Each rotor of our indoor quadcopter needs a guard that keeps walls off the blades, and one design must serve all four corners. Datum: floor under the rotor shaft, x outward along the arm, z up.

The blades sweep a radius of 63 mm between z = 47 and 58, and run at about z = 53 at their tips. Stay within 100 mm of the shaft. The guard plugs into a gear housing of 13.2 mm radius, through a notch 19 mm wide between z = 26.7 and 30. Inside, two upright faces at x = 9.25 start 6.9 mm either side of the axis. One 1.4 mm screw passes up at x = 14. A gear turns below z = 24.6.

We would like it to take a 30 N knock at its outer edge without a lasting bend. Mass matters as much: aim for 2.5 g. Owners replace guards themselves. 800,000 a year.

Thirty newtons and 2.5 g pull against each other, and here mass wins. The guard is polypropylene, which bends and doesn't splinter, and comes to about 2.5 cm³, or 2.3 g.

Two spokes spread from the root and climb to a curved rim, up to 4.8 mm high and about 2 mm thick. The rim runs below the blades. Its ends rise to 3.3 mm balls at z = 51, close to blade height and 19 mm outside the blade circle, so a wall on either side meets them before the blades.

Those ends are the weak spot. About 20 mm from the ball the rim is 4.2 × 2 mm, so at 30 MPa it yields near 4 N. The knock target is missed, and a bent guard has to be replaced.

One screw goes through an eye at x = 14. Two heels bear on the upright faces and stop the guard from turning about it. The mould's gate is on a small tab inside the housing, where its mark touches nothing. The parting line steps along the underside of spokes and rim.

The model, in build123d:

```python
"""Guard."""

import functools
import math
from build123d import *

DRAFT = 1
SEAM = 30  # top of the notch in the gear housing
CLEAR = 1.6
POD_R = 13.2
EAR_X = 14
GUARD_Z, GUARD_ROOT, GUARD_HALF, GUARD_EYE_D = 26.7, (12, 14.4), 9.4, 4.8
GUARD_HEEL, GUARD_RIB = (9.3, 6.9), (13.5, 4.8)
GATE_TAB = 2  # square; it takes the mould's gate in the free room over the wheel
SPOKE_ENDS = [(11, 7.6), (71.6, 35.1)]
SPOKE_ROWS = [(0, 26.6, 4.4), (0.2, 26.4, 4.2), (0.4, 27.6, 4), (0.6, 30.3, 3.8), (0.8, 34, 3.6), (1, 38.2, 3.4)]  # share of the length, underside, width
SPOKE_H, BLEND_R = SEAM - GUARD_Z, 2
RIM_ROWS = [(78.4, 0, 36.3, 4.8, 1.9), (77.9, 9, 36.3, 4.8, 1.9), (76.6, 18, 36.5, 4.8, 1.9), (74.5, 27, 37, 4.7, 2), (71.9, 35, 37.9, 4.4, 2.2), (68.8, 43, 40.1, 3.8, 2.1), (65.3, 50, 44.1, 3.2, 1.7), (62, 55.9, 50, 1.8, 1.2)]  # x, y, underside, height, thickness
TIP, TIP_D = (61.9, 56.2, 51), 3.3
SIDES = (1, -1)


def tan(degrees):
    return math.tan(math.radians(degrees))


def oblong(x0, x1, y0, y1, radius=0):
    return [(x0, y0, radius), (x1, y0, radius), (x1, y1, radius), (x0, y1, radius)]


def neighbours(corners):
    return zip([corners[-1], *corners[:-1]], corners, [*corners[1:], corners[0]])


def inset(corners, by):
    """The outline moved inward."""
    hand = math.copysign(1, sum(a[0] * b[1] - a[1] * b[0] for a, b, _ in neighbours(corners)))
    moved = []
    for before, corner, after in neighbours(corners):
        a, b = (Vector(q[0] - p[0], q[1] - p[1]).normalized() for p, q in ((before, corner), (corner, after)))
        step = Vector(-a.Y - b.Y, a.X + b.X) * (hand * by / (1 + a.dot(b)))
        radius = corner[2] and max(corner[2] - math.copysign(1, hand * a.cross(b).Z) * by, 0.3 * corner[2])
        moved.append((corner[0] + step.X, corner[1] + step.Y, radius, *corner[3:]))
    return moved


def ring(corners, z=0):
    """A closed wire with rounded corners, at height z plus each corner's own."""
    bends = []
    for trio in neighbours(corners):
        before, at, after = (Vector(c[0], c[1], z + sum(c[3:])) for c in trio)
        a, b, radius = (before - at).normalized(), (after - at).normalized(), trio[1][2]
        half = math.radians(a.get_angle(b)) / 2
        back = radius / math.tan(half)
        bends.append([at + a * back, at + (a + b).normalized() * (radius / math.sin(half) - radius), at + b * back] if radius else [at])
    edges = []
    for _, bend, following in neighbours(bends):
        if len(bend) > 1:
            edges.append(Edge.make_three_point_arc(*bend))
        edges.append(Edge.make_line(bend[-1], following[0]))
    return Wire(edges)


def ruled(*wires):
    return Solid.make_loft(wires, ruled=True)


def prism(corners, z0, z1, draft=0):
    """The outline at z0, narrowing toward z1 by its draft."""
    if not draft:
        return Solid.extrude(Face(ring(corners, z0)), (0, 0, z1 - z0))
    return ruled(ring(corners, z0), ring(inset(corners, abs(z1 - z0) * tan(draft)), z1))


def block(x0, x1, y0, y1, z0, z1):
    return Solid.make_box(abs(x1 - x0), abs(y1 - y0), abs(z1 - z0), Plane((min(x0, x1), min(y0, y1), min(z0, z1))))


def cone(x, y, z0, z1, d0, d1):
    plane = Plane((x, y, z0), x_dir=(1, 1, 0), z_dir=(0, 0, z1 - z0))
    return Solid.make_cylinder(d0 / 2, abs(z1 - z0), plane) if d0 == d1 else Solid.make_cone(d0 / 2, d1 / 2, abs(z1 - z0), plane)


def rod(x, y, z0, z1, d):
    return cone(x, y, z0, z1, d, d)


def turned(profile):
    """A profile of (r, z, radius) revolved about z."""
    return Solid.revolve(Face(Plane.XZ * ring(profile)), 360, Axis.Z)


def pairs(points):
    return [(side * x, y) for x, y in points for side in SIDES]


def spoke_rows(side):
    """Each station of a spoke: the middle of its underside, its width, and the way across it."""
    a, b = (Vector(x, side * y) for x, y in SPOKE_ENDS)
    across = (b - a).normalized().cross(Vector(0, 0, 1))
    return [(a + (b - a) * share + Vector(0, 0, z), width, across) for share, z, width in SPOKE_ROWS]


def blend_rows(side):
    """The stations of the flare by which a spoke runs into the rim; they tilt with the rim's underside."""
    (before, *_), (end, width, _) = spoke_rows(side)[-2:]
    (x0, y0, *_), (*_, thick), (x1, y1, *_) = RIM_ROWS[3:6]
    way, across, reach = (before - end).normalized(), Vector(side * (x0 - x1), y0 - y1).normalized(), thick / 2 - 0.7
    angles = [math.radians(a) for a in (0, 30, 55, 80)]
    return [(end + way * (reach + BLEND_R * (1 - math.sin(a))), width - 0.1 + 2 * BLEND_R * (1 - math.cos(a)), across - Vector(0, 0, side * 0.15 * math.sin(a))) for a in angles]


def rim_rows():
    """Each station of the rim: the middle of its underside, its height and thickness, and the way across it."""
    rows = [*[(x, -y, *rest) for x, y, *rest in RIM_ROWS[:0:-1]], *RIM_ROWS]
    ways = [Vector(*rows[min(k + 1, len(rows) - 1)][:2]) - Vector(*rows[max(k - 1, 0)][:2]) for k in range(len(rows))]
    return [(Vector(*r[:3]), r[3], r[4], way.normalized().cross(Vector(0, 0, 1))) for r, way in zip(rows, ways)]


def bar_section(at, across, width, z0, z1, draft=2.5):
    top = width - 2 * (z1 - z0) * tan(draft)
    return Wire.make_polygon([at + across * (w / 2) + Vector(0, 0, z) for w, z in ((width, z0), (top, z1), (-top, z1), (-width, z0))])


@functools.cache
def make_guard():
    with BuildPart() as guard:
        add(Solid.make_loft([bar_section(at, across, thick, 0, high) for at, high, thick, across in rim_rows()]))
        for s in SIDES:
            spoke = Solid.make_loft([bar_section(at, across, width, 0.15, SPOKE_H - 0.1) for at, width, across in spoke_rows(s)])
            add(spoke - rod(0, 0, 20, 35, 2 * POD_R + 0.6))
            add(Solid.make_loft([bar_section(at, across, width, 0.4, SPOKE_H - 0.35) for at, width, across in blend_rows(s)]))
            with Locations((TIP[0], s * TIP[1], TIP[2])):
                Sphere(TIP_D / 2)
        # The root sits in the notch of the gear housing
        root = turned([(GUARD_ROOT[0], GUARD_Z, 0), (GUARD_ROOT[1], GUARD_Z, 0), (GUARD_ROOT[1] - 0.08, SEAM, 0), (GUARD_ROOT[0] + 0.08, SEAM, 0)])
        x, y = GUARD_HEEL
        root = Rot(0, 0, 180) * root + [block(x - 1, x + 2, s * y, s * (y + 1.4), GUARD_Z, SEAM) for s in SIDES]
        add(root & prism(oblong(x, 20, -GUARD_HALF, GUARD_HALF), GUARD_Z, SEAM, DRAFT))
        add([cone(x, y, GUARD_Z, SEAM, 1.3, 1.2) for y, x in pairs([GUARD_RIB[::-1]])])
        add(cone(EAR_X, 0, GUARD_Z, SEAM, GUARD_EYE_D, GUARD_EYE_D - 0.15))
        add(prism(oblong(GUARD_HEEL[0], EAR_X, -GATE_TAB / 2, GATE_TAB / 2), GUARD_Z, GUARD_Z + GATE_TAB, DRAFT))
        add(rod(EAR_X, 0, GUARD_Z, SEAM, CLEAR), mode=Mode.SUBTRACT)
    return guard.part


result = make_guard()
```
